On an X-ray table the tube column swings 45° each way inside a round housing, and this part closes that housing at the rear. Datum is the swing axis, seen from the front. Two posts with M8 threads end at x = ±270, z = -106. Rolled side sheets of 344 mm outer radius are joined to it along its rim at the left and right, from z = -134 to 139; the top stays open for the column. A plastic arch, 8 mm thick and 341.5 mm in outer radius, is glued on inside the rim. Below z = -135 the table's frame passes.

A cable bundle 30 mm thick enters the column 51 mm from the axis and swings with it. Three fixed cable runs, each in a grommet for a 22 mm hole, come through at (-218, 14), (-186, 14) and (-136, -55). The end bracket of a drag chain is screwed on with two M5 at x = -290, z = 8 and 52, and tugs at it with every move. Staff can touch the outside. Yearly number: 200.

A flat disc does it: 3 mm DC01 sheet, laser-cut, 345 mm in radius, so it covers the side sheets' edge by 1 mm. Those sheets are welded on and stiffen the rim at both sides, where the posts and the chain's bracket sit, which is why two posts are enough to hold it. Over the top the rim is plain sheet, with only the glued arch on its front face. The disc is cut straight at z = -135 to clear the frame.

The hole on the swing axis decides how freely the column's cables move. Their middle runs on a 51 mm radius and the bundle adds 15 mm, so they need 66 mm. A 150 mm hole gives 75 mm, and no cable rubs on the edge at either end of the swing.

The fixed cables get 22 mm holes for grommets. The posts take 9 mm holes, and the chain's bracket 5.5 mm holes near the left rim. Rim and cable inlet are chamfered by 0.4 mm on both faces before coating, because hands and cables meet them; the program leaves these chamfers out.

The part in CadQuery (millimetres):

```python
"""Drum back."""

import math

import cadquery as cq


def grid(us, vs):
    return [(u, v) for u in us for v in vs]


def pair(half, middle=0):
    return [middle - half, middle + half]


def about(centres, pattern):
    return [(u + du, v + dv) for u, v in centres for du, dv in pattern]


TILT_Z = 660
COLUMN_X, SWING_Z = 115, 900
CLEAR = {3: 3.4, 4: 4.5, 5: 5.5, 6: 6.6, 8: 9, 10: 11, 12: 13.5, 14: 15.5, 16: 17.5}
BUSH_HOLE = 22
OUTRIGGER_TOP = 12
TROUGH_T = 3
CHAIN_H = 70
CHAIN_R = 110
CHAIN_ENDS = (-430, -145)
CHAIN_Z = OUTRIGGER_TOP + TROUGH_T + CHAIN_H / 2 + CHAIN_R
CHAIN_HOLES = grid([-30], pair(22))
POSTS = grid(pair(270), [-106])
DRUM_R = 345
DRUM_BACK_T = 3
DRUM_FOOT = -135
DRUM_INLET, CHAIN_END = 150, (CHAIN_ENDS[1] - COLUMN_X, TILT_Z + CHAIN_Z + CHAIN_R - SWING_Z)
DETECTOR_CABLE = (-136, -55)
HARNESS_INLETS = [*grid(pair(16, -202), [14]), DETECTOR_CABLE]  # in the drum's back: harness; servo cable; image, dose and earth

foot_x = math.sqrt(DRUM_R**2 - DRUM_FOOT**2)

back = (
    cq.Workplane("XZ")
    .moveTo(foot_x, DRUM_FOOT)
    .threePointArc((0, DRUM_R), (-foot_x, DRUM_FOOT))
    .close()
    .moveTo(0, 0)
    .circle(DRUM_INLET / 2)  # cables enter on the swing axis
    .extrude(-DRUM_BACK_T)
    .pushPoints(POSTS)
    .hole(CLEAR[8])
    .pushPoints(HARNESS_INLETS)
    .hole(BUSH_HOLE)
    .pushPoints(about([CHAIN_END], CHAIN_HOLES))
    .hole(CLEAR[5])
)

result = back
```
